Top and back of a robot's lift-off body shell are to be closed between two welded side skins, 536 mm apart inside. From floor and wheel axis, their edge starts at a ridge 518 mm up and 61 ahead, falls 15° for 268 mm, then 26° to a back wall 345 behind, which ends 229 up. A plate under the first slope carries neck and scanner, so their screws only pass through. In mm from the centreline and down the slope, these are M6 at ±55 and ±130 (75, 172), and M4 at ±17 (134, 162) and ±58 (26). Four more M6, at ±160 (64.5, 240.5), hold shell and plate down on the chassis's posts. Cables pass at ±92.5 (175), an M22 gland at 0 (195), and an M22 antenna sits on the steeper slope. Switches fixed to the chassis poke through the back at ±215, 274 and 318 up; floor-sensor beams cross its lower edge at ±169, 231 up. A 350 x 116 door, centred 300 up, has M4 screws at ±164, ±35. Indoors; 50 a year.

Neck and scanner are screwed through to the plate below, so the roof is only a skin clamped between: 2 mm 5052-H32. Roof, rear slope and back wall are one sheet with two rolled bends of 25 mm outside radius, which leaves no seam across the top.

The shell lifts straight up while the switches stay behind. Their openings are therefore 36 mm slots that run out through the lower edge of the back wall, and the sensor beams get notches in the same edge.

A welded shell never lands exactly, so the screw holes are 1 mm larger than usual: 7.6 mm for M6 and 5.5 for M4. The door covers an opening of 300 x 94 mm, with nuts pressed in beside it.

The blank is cut by laser. It is too large to tumble, so its free edges are brushed to a 0.3 mm break before rolling. Then it is welded between the sides and powder-coated.

CAD program (FreeCAD, mm):

```python
"""Roof. Its sides are welded, and the front's skin covers its ridge."""

import FreeCAD as App
import Part
from FreeCAD import Vector
from math import cos, pi, radians, sin, tan

CLEAR = {2.5: 2.9, 3: 3.4, 4: 4.5, 5: 5.5, 6: 6.6, 8: 9}  # ISO 273 medium
CLINCH = {3: (4.2, 6.3, 1.5), 4: (5.4, 7.9, 2), 5: (6.4, 8.7, 2), 6: (8.7, 11, 4)}  # shank, body, height
PANEL_HOLE = 22.3  # IEC 60947-5-1 cut-out for 22 mm devices
SKIN_T = 2
FRAME_T = 3
EDGE_BREAK = 0.3  # on the cut edges of sheet that a hand meets
DECK_Z = 222
SMALL_HOLE = 22
BODY_X, BODY_R, BODY_LOW = 270, 35, 229
BODY_BACK = 345
FRONT_FOOT, FRONT_ANGLE, FRONT_L = (-341, 241), 45, 394
ROOF_ANGLE, ROOF_L, TAIL_ANGLE, ROOF_R = 15, 268, 26, 25
FRONT = App.Placement(Vector(0, *FRONT_FOOT), App.Rotation(Vector(1, 0, 0), FRONT_ANGLE))
ROOF = App.Placement(FRONT.multVec(Vector(0, FRONT_L, -SKIN_T)), App.Rotation(Vector(1, 0, 0), -ROOF_ANGLE))
SLOPE = App.Placement(ROOF.multVec(Vector(0, ROOF_L, 0)), App.Rotation(Vector(1, 0, 0), -TAIL_ANGLE))
BACK = App.Placement(Vector(0, BODY_BACK, 0), App.Rotation(Vector(-1, 0, 0), Vector(0, 0, 1), Vector(0, 1, 0)))
DOOR_Z = 300
DOOR_WAY = (300, 94)
DOOR_SCREWS = [(x, z) for x in (-164, 164) for z in (-35, 35)]
ANTENNA_AT = (-128, 100)
SWITCH_X, SWITCH_ZS, SWITCH_WAY = 215, (274, 318), 36
RAIL = 20
FLOOR_Z = DECK_Z + RAIL + FRAME_T
POST_X = 160
POST_YS = (0, 170)
DROP_AT = (142, 263)
DROP_SPLAY = 18
DROP_WAY = 28
HEEL_SCREWS = [(x, u) for x in (-17, 17) for u in (134, 162)]
TOE_U = 26
TOE_PITCH = 116
TOE_SCREWS = [(x, TOE_U) for x in (-TOE_PITCH / 2, TOE_PITCH / 2)]
PEDESTAL_SCREWS = HEEL_SCREWS + TOE_SCREWS
LIDAR_WAY = (0, 195)
CHEEK_IN = 64
CHEEK_OUT = 121
FOOT_SCREWS = [(x, u) for x in (55, 130) for u in (75, 172)]
CHEEK_WAY = ((CHEEK_IN + CHEEK_OUT) / 2, 175)

HALF = BODY_X - SKIN_T
CORNER_X = BODY_R - SKIN_T
CORNER_U = CORNER_X / sin(radians(FRONT_ANGLE + ROOF_ANGLE))  # the front's round corner, cut aslant by the roof
CUT_LOW, CUT_HIGH = -2 * SKIN_T, SKIN_T  # cutters pass both sides of the sheet


def both(points):
    """The points and their mirror images across the centre line."""
    return [(s * u, v) for s in (1, -1) for u, v in points]


def pad(size, centre, r, plane):
    """A cutter with its upright edges rounded."""
    corner = Vector(centre[0] - size[0] / 2, centre[1] - size[1] / 2, CUT_LOW)
    box = Part.makeBox(size[0], size[1], CUT_HIGH - CUT_LOW, corner)
    upright = [e for e in box.Edges if e.BoundBox.ZLength > SKIN_T]
    return box.makeFillet(r, upright).transformed(plane.toMatrix())


def holes(points, d, plane):
    return [
        Part.makeCylinder(d / 2, CUT_HIGH - CUT_LOW, Vector(u, v, CUT_LOW)).transformed(plane.toMatrix())
        for u, v in points
    ]


def slots(centres, length, width, plane):
    """Cutters for upright slots."""
    r, h = width / 2, (length - width) / 2
    tools = []
    for u, v in centres:
        a, b = Vector(u + r, v + h, CUT_LOW), Vector(u - r, v + h, CUT_LOW)
        c, d = Vector(u - r, v - h, CUT_LOW), Vector(u + r, v - h, CUT_LOW)
        wire = Part.Wire([
            Part.Arc(a, Vector(u, v + h + r, CUT_LOW), b).toShape(),
            Part.LineSegment(b, c).toShape(),
            Part.Arc(c, Vector(u, v - h - r, CUT_LOW), d).toShape(),
            Part.LineSegment(d, a).toShape(),
        ])
        tool = Part.Face(wire).extrude(Vector(0, 0, CUT_HIGH - CUT_LOW))
        tools.append(tool.transformed(plane.toMatrix()))
    return tools


def beam_ways(y):
    """Where the floor sensors' beams cross the body's front or back at that distance from the middle."""
    return [s * (DROP_AT[0] + (y - DROP_AT[1]) * tan(radians(DROP_SPLAY))) for s in (-1, 1)]


POST_LS = [ROOF.Base.z - (y - ROOF.Base.y) * tan(radians(ROOF_ANGLE)) - (SKIN_T + FRAME_T) / cos(radians(ROOF_ANGLE)) - FLOOR_Z for y in POST_YS]
POST_SCREWS = [(POST_X, ROOF.inverse().multVec(Vector(0, y, FLOOR_Z + length)).y) for y, length in zip(POST_YS, POST_LS)]
SHOULDER = Vector(0, BODY_BACK, SLOPE.Base.z - (BODY_BACK - SLOPE.Base.y) * tan(radians(TAIL_ANGLE)))


def bend(corner, before, after, depth):
    """Start, middle and end of the arc between two planes of the skin, at a depth below the outside."""
    n1 = before.Rotation.multVec(Vector(0, 0, 1))
    n2 = after.Rotation.multVec(Vector(0, 0, 1))
    centre = corner - (n1 + n2) * (ROOF_R / (1 + n1.dot(n2)))
    middle = n1 + n2
    middle.normalize()
    r = ROOF_R - depth
    return [centre + n1 * r, centre + middle * r, centre + n2 * r]


def skin_points(depth):
    """The side view of the skin at a depth below the outside, from behind the ridge's corners to the foot of the wall."""
    start = ROOF.multVec(Vector(0, CORNER_U, -depth))
    end = Vector(0, BODY_BACK - depth, BODY_LOW)
    return [start] + bend(SLOPE.Base, ROOF, SLOPE, depth) + bend(SHOULDER, SLOPE, BACK, depth) + [end]


def skin_edges(p):
    """Three straight runs with two bends between them."""
    return [
        Part.LineSegment(p[0], p[1]).toShape(),
        Part.Arc(p[1], p[2], p[3]).toShape(),
        Part.LineSegment(p[3], p[4]).toShape(),
        Part.Arc(p[4], p[5], p[6]).toShape(),
        Part.LineSegment(p[6], p[7]).toShape(),
    ]


def ridge_strip():
    """The roof's front strip, with its two round corners."""
    x = HALF - CORNER_X
    right = Part.Ellipse(Vector(x, 0, 0), Vector(HALF, CORNER_U, 0), Vector(x, CORNER_U, 0))
    left = Part.Ellipse(Vector(-x, 0, 0), Vector(-x + CORNER_X, CORNER_U, 0), Vector(-x, CORNER_U, 0))
    wire = Part.Wire([
        Part.LineSegment(Vector(-x, 0, 0), Vector(x, 0, 0)).toShape(),
        right.toShape(0, pi / 2),
        Part.LineSegment(Vector(HALF, CORNER_U, 0), Vector(-HALF, CORNER_U, 0)).toShape(),
        left.toShape(3 * pi / 2, 2 * pi),
    ])
    return Part.Face(wire).extrude(Vector(0, 0, -SKIN_T)).transformed(ROOF.toMatrix())


def roof_sheet():
    """Roof, rear slope and back wall; it is welded between the side shells. The wall is notched for the floor's switches and the floor sensors' beams."""
    outside, inside = skin_points(0), skin_points(SKIN_T)[::-1]
    foot = Part.LineSegment(outside[-1], inside[0]).toShape()
    front = Part.LineSegment(inside[-1], outside[0]).toShape()
    section = Part.Face(Part.Wire(skin_edges(outside) + [foot] + skin_edges(inside) + [front]))
    skin = section.translated(Vector(-HALF, 0, 0)).extrude(Vector(2 * HALF, 0, 0))
    roof = skin.fuse(ridge_strip()).removeSplitter()

    tools = holes(both(FOOT_SCREWS + POST_SCREWS), CLEAR[6] + 1, ROOF)
    tools += holes(PEDESTAL_SCREWS, CLEAR[4] + 1, ROOF)
    tools += holes(both([CHEEK_WAY]), SMALL_HOLE + 12, ROOF)
    tools += holes([LIDAR_WAY], PANEL_HOLE, ROOF)
    tools += holes([ANTENNA_AT], PANEL_HOLE, SLOPE)
    tools += slots(both([(SWITCH_X, BODY_LOW)]), 2 * (SWITCH_ZS[1] - BODY_LOW) + SWITCH_WAY, SWITCH_WAY, BACK)
    for x in beam_ways(BODY_BACK):
        tools.append(pad((DROP_WAY, 20), (x, BODY_LOW), 4, BACK))
    tools += holes([(x, DOOR_Z + z) for x, z in DOOR_SCREWS], CLINCH[4][0], BACK)
    tools.append(pad(DOOR_WAY, (0, DOOR_Z), 6, BACK))
    return roof.cut(tools).removeSplitter()


sheet = roof_sheet()

# the edges of the back wall's foot, notches and door way, on both sides of the sheet
cut_edges = [
    e for e in sheet.Edges
    if e.Length > SKIN_T + EDGE_BREAK
    and len(e.Vertexes) > 1
    and abs(e.CenterOfMass.x) < BODY_X - BODY_R / 2
    and e.CenterOfMass.y > BODY_BACK - SKIN_T - 0.01
    and e.CenterOfMass.z < SHOULDER.z - ROOF_R
]

result = sheet.makeChamfer(EDGE_BREAK, cut_edges)
Part.show(result)
```
